This plate holds a ribbon microphone's motor together, 3,000 a year, and must neither draw off its magnetic field nor block sound from the ribbon's rear. From the ribbon's centre, x across and y along it, the parts on its front are two 10 mm thick soft steel poles with M3 threads at (±13, ±14.5) and 9 mm sound holes at (±9, ±5.5), two horseshoe magnets 36 mm wide with M3 screws at (0, ±42.75), and two insulators, y 18.5 to 31.5 on each end, with M2 screws at (±4.2, ±28.5). The insulators also carry the ribbon's clamps, whose M2 screws at (±4.2, ±21.5) end almost level with the insulators' backs and must not touch the plate. The ribbon is free to y ±19; a gauze screen, 17 mm wide there and 36 mm across the sound holes, is glued behind. The whole, about 0.22 kg, hangs on rubber mounts with M3 studs at (±16.5, ±44).

Steel would short the field, so the plate is brass, 2 mm thick. It is flat and laser cut, which needs no tool.

The opening is a cross. A slot 13 x 49 mm bares the ribbon's whole free length and runs on to y ±24.5, which keeps the brass 1.3 mm clear of the clamp screws. A 27 x 20 mm opening across it just takes in all four sound holes. The slot is narrower than the screen, which leaves 2 mm on each side for glue. The metal beside the wide opening is 4.5 mm, and 2.8 mm remains between it and the pole screws' holes.

The plate is 36 mm wide, like the magnets, and widens to 43 mm at both ends to carry the mounts. All holes are plain clearance holes, 3.4 mm for M3 and 2.4 mm for M2, because 2 mm of sheet is thin for a thread. Their play lets the poles be set to a gauge. Inner and outer corners are rounded to 1.5 mm.

The model, in CadQuery:

```python
"""Motor plate."""

import cadquery as cq

CLEAR = {2: 2.4, 3: 3.4, 4: 4.5}
TOP_SCREW_X = 16.5
RIBBON_L = 38
POLE_L = 36  # ends short of the ribbon's clamps, which must touch no other metal
POLE_SCREW_X = 13
POLE_SCREW_Z = 14.5
VENT_D, VENT_X, VENT_PITCH = 9, 9, 11  # sound passes through the poles: 19 mm from front to back, for the treble
MAGNET_W, MAGNET_H, MAGNET_LEG = 36, 30, 10.5
PLATE_T, PLATE_WINDOW, PLATE_EAR = 2, (13, 49), 5
STRIP_H = 5
STRIP_SCREW_X = 4.2
INSULATOR_PITCH = 7
CUSHION_Z = 44
MAGNET_HOLE = MAGNET_H - MAGNET_LEG / 2
STRIP_Z = (RIBBON_L + STRIP_H) / 2
INSULATOR_Z = STRIP_Z + INSULATOR_PITCH
SIDES = (-1, 1)
POLE_SCREWS = [(i * POLE_SCREW_X, j * POLE_SCREW_Z) for i in SIDES for j in SIDES]
MAGNET_SCREWS = [(0, s * (POLE_L / 2 + MAGNET_HOLE)) for s in SIDES]
CUSHIONS = [(i * TOP_SCREW_X, j * CUSHION_Z) for i in SIDES for j in SIDES]
INSULATOR_SCREWS = [(i * STRIP_SCREW_X, j * INSULATOR_Z) for i in SIDES for j in SIDES]

window = cq.Workplane("XY").rect(*PLATE_WINDOW).extrude(PLATE_T)
vent = cq.Workplane("XY").rect(2 * VENT_X + VENT_D, VENT_PITCH + VENT_D).extrude(PLATE_T)

result = (
    cq.Workplane("XY")
    .rect(MAGNET_W, 2 * CUSHION_Z)
    .extrude(PLATE_T)
    .pushPoints([(0, s * CUSHION_Z) for s in SIDES])
    .rect(2 * (TOP_SCREW_X + PLATE_EAR), 2 * PLATE_EAR)
    .extrude(PLATE_T)
    .cut(window)
    .cut(vent)
    .edges("|Z")
    .fillet(1.5)
    .faces(">Z")
    .workplane(origin=(0, 0, PLATE_T))
    .pushPoints(POLE_SCREWS + MAGNET_SCREWS + CUSHIONS)
    .hole(CLEAR[3])
    .pushPoints(INSULATOR_SCREWS)
    .hole(CLEAR[2])
)
```
